Background: a tube slides inside a larger one in a telescoping lift column. This part guides its upper end; a bush guides it lower down.

Requirements:
- Fits round the sliding tube, 139.4 mm outside diameter, at its top.
- Runs in a honed steel bore of 156 mm, without lubrication, over a 762 mm stroke.
- Side force up to 5.3 kN, from any direction.
- At the top of the stroke it meets a flat steel plate, and should land before the tube's edge does.
- A steel disc inside the tube's head has four M5 threads facing outward at 45°, 135°, 225° and 315°, 14 mm below the tube's top. The tube has clearance holes there, and the disc has to be held as well.
- No steel may touch the bore, even after some wear.

Sliding dry on honed steel calls for a plastic, and acetal is stiff enough to guide and soft enough to land on a stop quietly. The ring is turned from acetal tube.

It is 30 mm long and 155.6 mm across. Spread over 155.6 x 30 mm, 5.3 kN is 1.1 MPa, which is light for acetal. The outside leaves 0.4 mm of play in the bore, and the 139.6 mm hole slips over the tube with 0.2 mm. The wall is then 8 mm.

Four countersunk holes at mid-length let one set of M5 screws pass through ring and tube into the disc, so the same screws hold all three. With the holes 15 mm from its end, the ring stands 1 mm above the tube and lands first. The countersinks are deep enough to put the heads about 1 mm under the surface, which is the wear allowance. Both ends have 0.6 mm chamfers to enter the bore.

The part in build123d (millimetres):

```python
"""Middle ring."""

from functools import cache
from math import cos, radians, sin
from build123d import *

OUTER = (168, 6)
MIDDLE = (139.4, 6)
RING_L = 30
RING_PLAY = 0.4
SEAT_PLAY = 0.2
GUIDE_SCREWS = (45, 135, 225, 315)
GUIDE_SINK = 1.1
CLEAR = {3: 3.4, 4: 4.5, 5: 5.5, 6: 6.6, 8: 9, 10: 11, 12: 13.5}
SUNK_HEAD = 2.24  # ISO 10642 head over thread diameter
Z = Vector(0, 0, 1)
BASE = (Align.CENTER, Align.CENTER, Align.MIN)
CUT = Mode.SUBTRACT


def at(point=(0, 0, 0), up=Z, along=None):
    return Plane(origin=point, x_dir=along, z_dir=up).location


def polar(r, angle):
    return Vector(r * cos(radians(angle)), r * sin(radians(angle)))


def rod(d, start, way, length, mode=Mode.ADD):
    with Locations(at(start, way)):
        Cylinder(d / 2, length, align=BASE, mode=mode)


def hole(d, start, way, depth):
    rod(d, start, way, depth, CUT)


def countersunk(d, start, way, depth, sink=0):
    hole(CLEAR[d], start, way, depth)
    rim = SUNK_HEAD * d / 2 + sink
    with Locations(at(start, way)):
        Cone(rim, CLEAR[d] / 2, rim - CLEAR[d] / 2, align=BASE, mode=CUT)


def outline(*points, mode=Mode.ADD):
    """A polygon, whichever way round its corners are listed."""
    points = [Vector(p) for p in points]
    turn = sum(a.cross(b).Z for a, b in zip(points, points[1:] + points[:1]))
    Polygon(*(points if turn > 0 else points[::-1]), align=None, mode=mode)


def turned(*profile, axis=Plane.XY, mode=Mode.ADD):
    """Revolves corners (diameter, z) or (diameter, z, chamfer) about the plane's normal."""
    corners, points = [Vector(p[0] / 2, p[1]) for p in profile], []
    for k, corner in enumerate(corners):
        sides = (corners[k - 1], corners[(k + 1) % len(corners)]) if len(profile[k]) > 2 else ()
        points += [corner + (side - corner).normalized() * profile[k][2] for side in sides] or [corner]
    with BuildSketch(Plane(axis.origin, axis.x_dir, -axis.y_dir)) as section:
        outline(*points)
    revolve(section.sketch, Axis(axis.origin, axis.z_dir), mode=mode)


def ring(bore, d, z0, z1, lead=0, axis=Plane.XY):
    edge = (lead,) if lead else ()
    turned((bore, z0, *edge), (d, z0, *edge), (d, z1, *edge), (bore, z1, *edge), axis=axis)


def radial(d, z, turn=0):
    """The guide screws' places round a diameter, each with the way in."""
    return [(polar(d / 2, a - turn) + Z * z, polar(-1, a - turn)) for a in GUIDE_SCREWS]


def bore_of(tube):
    return tube[0] - 2 * tube[1]


def ring_d(tube):
    return bore_of(tube) - RING_PLAY


@cache
def screwed_ring(slider, d, length, sink=GUIDE_SINK):
    with BuildPart() as piece:
        ring(slider[0] + SEAT_PLAY, d, 0, length, 0.6)
        for start, way in radial(d, length / 2):
            countersunk(5, start, way, 10, sink)
    return piece.part


result = screwed_ring(MIDDLE, ring_d(OUTER), RING_L)
```
